The right end of a router's moving gantry stands on this part. Datum: rail centre, mid-length, underside; x outward, y rearward.
- Below: guide blocks at y ±165, M6 on 35 x 35.
- Above: beam pad, 130 x 150, centred (20, −50); M10 threads on 90 x 90, 8 mm pins at y −100 and 0.
- Above: drive, axis (80, 120), M8 at radius 83.5 and 60, 120, 240, 300°. Its 35 mm pinion passes down 4 further out, clear of its rack's teeth, then slides in to mesh.
- Below: pinion guard, M4 at (88, 82) and (88, 158); switch, M3 at (126, −180 ±5.5).
- Edges, at z 10: bellows frames at y ±215, M4 at x −25 and 105; skirt at x −67, M5 at y −130, 0, 110; drive's adjusting stud at x 152, y 120, M8.
- Oil tubes pass at (33, −140) and (80, −140).
- Load: 3 kN down, 800 N m tipping forward, 1.1 kN along y. 60 a year.

Nearly everything here meets on two parallel faces, so a flat plate does it: 219 x 430 x 20, milled from S235 bar in two set-ups, then drilled and tapped in its edges. Steel holds the many small threads well.

The front guide block takes 3,000 x 215 / 330 + 800,000 / 330 = 4.4 kN, 70 ahead of the pad's front screws. There, less two 18 mm counterbores, the section is 183 x 20² / 6 = 12,200 mm³, and the stress about 25 MPa. The thickness also leaves 6 mm of metal on each side of the M8 thread in the outer edge.

The pad covers the top, so the M10 screws come from below with sunk heads. The block screws are sunk from above. Pin holes are reamed to 8.02, so that the beam drops on and stays square. The drive's M8 threads go right through. A 45 mm hole lets the pinion down, 4 further out, with 22.5 − 17.4 − 4 = 1 of room on the outer side; in mesh it has 5 all round. Two 14 mm holes pass the oil tubes.

CAD program (CadQuery, mm):

```python
"""Right gantry foot."""

import math
import cadquery as cq

SIDES = (-1, 1)
PITCH = {3: 0.5, 4: 0.7, 5: 0.8, 6: 1, 8: 1.25, 10: 1.5, 12: 1.75, 20: 2.5}
CORE = {3: 2.5, 4: 3.3, 5: 4.2, 6: 5, 8: 6.8, 10: 8.5, 20: 17.5}
CLEAR = {3: 3.4, 4: 4.5, 5: 5.5, 6: 6.6, 8: 9, 10: 11, 12: 13}
SINK = {6: (11, 7), 8: (14, 9), 10: (18, 11)}
DOWEL_SLIP = 8.02
LEAD_IN = 0.5
WALL_IN = 800
WALL_W = 200
WALL_X = WALL_IN + WALL_W / 2
BLOCKS = {25: (40, 5.5, 48, 48, 84, 58, 35, 35, 8), 20: (30, 4.6, 63, 42, 77.5, 50.5, 40, 53, 10)}
Y_RAIL_X = 860
Y_PINION_X = 940
Y_PINION_Y = 860
GANTRY_Y, FOOT_L, FOOT_T, FOOT_X, Y_BLOCK_PITCH = 740, 430, 20, (793, 1012), 330
SWITCH_HOLES = (23, 11)
Y_SWITCH = (963, 560)
SHAFT_HOLE = 45
GUARD_SCREWS = ((8, -38), (8, 38))
Y_OIL_HOLES = ((893, 600), (Y_PINION_X, 600))
OIL_WAY = 14
BEAM_Y = 615
BEAM_D = 150
PAD_X = 880
PAD_BOLTS = 90
PAD_DOWELS = 100
SKIRT_SCREWS = (-130, 0, 110)
Y_FRAME_SCREWS = 130
Y_FRAME_M = 4
REDUCER_BOLT_R, REDUCER_BOLT_ANGLES = 83.5, (60, 120, 240, 300)
JACK_LUG = (15, 84, 20)
JACK_THREAD = 16


def grid(along, across, x=0, y=0):
    return [(x + u * along / 2, y + v * across / 2) for u in SIDES for v in SIDES]


def polar(radius, angles):
    return [(radius * math.cos(math.radians(a)), radius * math.sin(math.radians(a))) for a in angles]


REDUCER_BOLTS = polar(REDUCER_BOLT_R, REDUCER_BOLT_ANGLES)


def tapped(body, face, points, m, depth, into):
    """A blind thread, with the tap drill three pitches deeper.

    into is 1 or -1: the way into the part along the workplane's normal.
    """
    return (
        body.copyWorkplane(face)
        .pushPoints(points).circle(m / 2).cutBlind(into * depth)
        .pushPoints(points).circle(CORE[m] / 2).cutBlind(into * (depth + 3 * PITCH[m]))
    )


def span(size, middle=0):
    return middle - size / 2, middle + size / 2


beam = BEAM_Y + BEAM_D / 2

# Workplanes on the faces, measured in the machine's coordinates
top = cq.Workplane("XY", origin=(-Y_RAIL_X, -GANTRY_Y, FOOT_T))
bottom = cq.Workplane("XY", origin=(-Y_RAIL_X, -GANTRY_Y, 0))
inner = cq.Workplane("YZ", origin=(FOOT_X[0] - Y_RAIL_X, -GANTRY_Y, FOOT_T / 2))
outer = cq.Workplane("YZ", origin=(FOOT_X[1] - Y_RAIL_X, -GANTRY_Y, FOOT_T - JACK_LUG[2] / 2))

foot = (
    cq.Workplane("XY")
    .center(sum(FOOT_X) / 2 - Y_RAIL_X, 0)
    .rect(FOOT_X[1] - FOOT_X[0], FOOT_L)
    .extrude(FOOT_T)
)

# Rail blocks, pad dowels, pinion shaft, reducer and oil holes
foot = (
    foot.copyWorkplane(top)
    .pushPoints([p for y in span(Y_BLOCK_PITCH, GANTRY_Y) for p in grid(*BLOCKS[25][6:8], Y_RAIL_X, y)])
    .cboreHole(CLEAR[6], *SINK[6])
    .pushPoints([(PAD_X, y) for y in span(PAD_DOWELS, beam)])
    .cskHole(DOWEL_SLIP, DOWEL_SLIP + 2 * LEAD_IN, 90)
    .pushPoints([(Y_PINION_X, Y_PINION_Y)])
    .hole(SHAFT_HOLE)
    .pushPoints([(Y_PINION_X + x, Y_PINION_Y + y) for x, y in REDUCER_BOLTS])
    .hole(8)
    .pushPoints(Y_OIL_HOLES)
    .hole(OIL_WAY)
)

# Pad bolts, with their heads in the underside
pad_bolts = grid(PAD_BOLTS, PAD_BOLTS, PAD_X, beam)
foot = (
    foot.copyWorkplane(bottom)
    .pushPoints(pad_bolts).circle(CLEAR[10] / 2).cutBlind(FOOT_T)
    .pushPoints(pad_bolts).circle(SINK[10][0] / 2).cutBlind(SINK[10][1])
)

# Threads in the underside: switch and pinion guard
foot = tapped(foot, bottom, [(Y_SWITCH[0] + SWITCH_HOLES[0], y) for y in span(SWITCH_HOLES[1], Y_SWITCH[1])], 3, 8, 1)
foot = tapped(foot, bottom, [(Y_PINION_X + x, Y_PINION_Y + y) for x, y in GUARD_SCREWS], 4, 10, 1)

# Threads in the edges: frame, skirt and jack
for s in SIDES:
    end = cq.Workplane("XZ", origin=(-Y_RAIL_X, s * FOOT_L / 2, FOOT_T / 2))
    foot = tapped(foot, end, [(x, 0) for x in span(Y_FRAME_SCREWS, WALL_X)], Y_FRAME_M, 10, s)
foot = tapped(foot, inner, [(GANTRY_Y + y, 0) for y in SKIRT_SCREWS], 5, 11, 1)
foot = tapped(foot, outer, [(Y_PINION_Y, 0)], 8, JACK_THREAD + 2, -1)

result = foot
```
